Please design a pilot figure, head and shoulders only, to sit under the clear canopy of a radio-controlled glider. It is there to be looked at and carries no load beyond landing bumps.

It stands on a flat cockpit floor and is glued into a round hole of 6.1 mm diameter, 4 mm deep. From the hole's centre there is 60 mm of floor ahead and 17 mm behind. Headroom on the centre line is 33 mm, and the cockpit is over 60 mm wide at the floor. Every gram counts in this aircraft, so aim for well under 1 g. Sun shines on it through the canopy. We need 20,000 a year.

With no load to carry, mass settles the material. The figure is about 4.6 cm³, so in bead foam at 34 g/l it weighs roughly 0.16 g, even when solid.

The shoulders are an oval 30 mm wide and 16 mm deep that narrows to a neck. The neck is still about 7 mm thick, so beads fill it easily. A 14 mm ball makes the helmet, with a flattened visor standing slightly proud in front. The top is 24.5 mm above the floor, which leaves more than 8 mm under the canopy.

The mould parts between chest and back. Helmet and shoulders both overhang the neck, so a tool that opened upward could not release them. A peg 6 mm across and 3.5 mm long goes into the floor's hole and leaves 0.5 mm below it for glue.

CAD program (CadQuery, mm):

```python
"""Pilot."""

import cadquery as cq
from cadquery.occ_impl.shapes import loft

sections = [
    cq.Workplane("XY", origin=(0, 0, z)).ellipse(half_w + 0.1, half_d).val()
    for z, half_w, half_d in ((0, 15, 8), (4, 14.5, 7.5), (8, 12, 6.3), (10.5, 6.5, 4.5), (12, 3.5, 3.5))  # shoulders
]
shoulders = cq.Workplane(obj=loft(sections, cap=True, parametrization="chordal", degree=8))

helmet = cq.Workplane("XY").sphere(7).rotate((0, 0, 0), (0, 0, 1), 45).translate((0, 0, 17.5))

visor = cq.Workplane(
    obj=cq.Workplane("XY")
    .sphere(4.6)
    .val()
    .transformGeometry(cq.Matrix([[1.2, 0, 0, 0], [0, 1, 0, 0], [0, 0, 0.8, 0]]))
).translate((0, -3.2, 18))

peg = cq.Workplane("XY").circle(3).extrude(-3.5)

result = shoulders.union(helmet).union(visor).union(peg)
```
